- Carries a stepper motor's rotor on a titanium grade 2 shaft and passes a locknut's clamp to the bearings.
- Datum: the rear bearing's inner ring; distances run backward. Touch it only below 23 mm diameter.
- Shaft: 19.8 mm, rising to 20.01 mm over the last 1 mm before the datum. An M17 × 1 thread begins at 17.9.
- Rotor: two steel stacks, 23.02 mm bore, with a magnet between, from 7.25 to 17.15. It is bonded on from the rear.
- A 4 × 4 × 8 key at 180°, centred at 12.2, joins shaft, hub and stacks.
- The nut bears between 17.4 and 21.6 mm diameter with 1,900 N; the clamp's stretch is about 0.013 mm.
- A fixed nut round the hub leaves 28.5 mm up to 6.5.
- 0.32 N m peak; −50 to +70 °C, vacuum. Ten yearly.

Clamp force must survive cold, and its stretch is only 0.013 mm. An aluminium hub would shrink 17.65 × 15e-6 × 70 = 0.019 mm more than the shaft and go loose. Titanium grade 2 shrinks with it, so the hub is turned from that.

It is 17.65 mm long and stands 0.5 mm behind the rotor. The nut therefore presses on the hub alone, not on sheets or adhesive. The bore is 19.82 mm and the seat 23 mm, a wall of 1.59 mm. The nut touches the hub between 20.22 and 21.6 mm, which gives 1,900 / 45 = 42 MPa.

A flange 26 mm across and 1 mm thick stops the rotor at its front, and clears the fixed nut by 1.25 mm. A shallow relief beside it lets the first sheet seat squarely. At the bearing end, a recess 20.4 mm across and 1.5 mm deep clears the shaft's taper. The key passes through a slot in the wall.

CAD program (FreeCAD, mm):

```python
"""Rotor hub. One key goes through its wall, into the shaft and into both stacks.
Z runs forward from the nut's face, at 0, to the datum at the rear bearing's inner ring, at 17.65. Names that end in _AT count from the stator's rear face."""

import FreeCAD as App
import Part
from FreeCAD import Vector

PILOT_PLAY = 0.02  # on diameter
EDGE = 0.2
LEAD_IN = 0.3
KEY_W, KEY_L = 4, 8  # DIN 6885 A
INNER_ABUTMENT_D = 23
SHEET, STATOR_SHEETS = 0.35, 35  # each bonded stack is counted and lapped to its length within 0.1
STACK_L = STATOR_SHEETS * SHEET
REAR_BEARING_AT = 17
SPIGOT_L = 1.7
ROTOR_SEAT_D = 19.8
RELIEF_W, RELIEF_DEPTH = 0.8, 0.25
KEY_ANGLE = 180
KEY_FLOOR = 8.6
KEYWAY_W = KEY_W + PILOT_PLAY
ROTOR_SHEETS = 12
ROTOR_MAGNET = (40, 26, 1.5)  # outside, bore, length
ROTOR_L = 2 * ROTOR_SHEETS * SHEET + ROTOR_MAGNET[2]
ROTOR_ROOM = 0.8  # from the rotor's front to the fixed bearing housing; the hub is clamped in a row with both bearings' inner rings, and each may be 0.25 under its width (ISO 492, matched pairs)
ROTOR_AT = STACK_L - SPIGOT_L - ROTOR_ROOM - ROTOR_L
HUB_D, HUB_PROUD, HUB_FLANGE_D, HUB_FLANGE_T, HUB_RECESS_D, HUB_RECESS = INNER_ABUTMENT_D, 0.5, 26, 1, 20.4, 1.5
HUB_AT = ROTOR_AT - HUB_PROUD
HUB_L, HUB_FLANGE_Z, KEY_Z = REAR_BEARING_AT - HUB_AT, HUB_PROUD + ROTOR_L, HUB_PROUD + ROTOR_L / 2
HUB_BORE = ROTOR_SEAT_D + PILOT_PLAY
ROTOR_HUB = [
    (HUB_BORE, 0, EDGE), (HUB_D, 0, EDGE), (HUB_D, HUB_FLANGE_Z), (HUB_FLANGE_D, HUB_FLANGE_Z, EDGE),
    (HUB_FLANGE_D, HUB_FLANGE_Z + HUB_FLANGE_T, EDGE), (HUB_D, HUB_FLANGE_Z + HUB_FLANGE_T), (HUB_D, HUB_L, EDGE),
    (HUB_RECESS_D, HUB_L), (HUB_RECESS_D, HUB_L - HUB_RECESS), (HUB_BORE, HUB_L - HUB_RECESS - LEAD_IN),
]
HUB_RELIEF = (HUB_FLANGE_Z - RELIEF_W, RELIEF_W, HUB_D - 2 * RELIEF_DEPTH)


def half_section(corners):
    """The face that a turned piece is revolved from."""
    points = [Vector(d / 2, 0, z) for d, z, *_ in corners]
    outline = []
    for i, (_, _, *size) in enumerate(corners):
        point = points[i]
        if size:
            for neighbour in (points[i - 1], points[(i + 1) % len(points)]):
                outline.append(point + (neighbour - point).normalize() * size[0])
        else:
            outline.append(point)
    return Part.Face(Part.makePolygon(outline + outline[:1]))


def slot(length, width, depth):
    """A round-ended slot along Z, centred on the origin and cut toward +X."""
    r, h = width / 2, (length - width) / 2
    outline = Part.Wire([
        Part.makeLine(Vector(0, r, -h), Vector(0, r, h)),
        Part.Arc(Vector(0, r, h), Vector(0, 0, h + r), Vector(0, -r, h)).toShape(),
        Part.makeLine(Vector(0, -r, h), Vector(0, -r, -h)),
        Part.Arc(Vector(0, -r, -h), Vector(0, 0, -h - r), Vector(0, r, -h)).toShape(),
    ])
    return Part.Face(outline).extrude(Vector(depth, 0, 0))


z, width, d = HUB_RELIEF
hub = half_section(ROTOR_HUB).revolve(Vector(0, 0, 0), Vector(0, 0, 1), 360)
relief = Part.makeCylinder(HUB_FLANGE_D / 2, width, Vector(0, 0, z)).cut(
    Part.makeCylinder(d / 2, width, Vector(0, 0, z)))
hub = hub.cut(relief).removeSplitter()

keyway = slot(KEY_L + PILOT_PLAY, KEYWAY_W, KEY_W)
keyway.translate(Vector(KEY_FLOOR, 0, KEY_Z))
keyway.rotate(Vector(0, 0, 0), Vector(0, 0, 1), KEY_ANGLE)
hub = hub.cut(keyway).removeSplitter()

result = hub
Part.show(result)
```
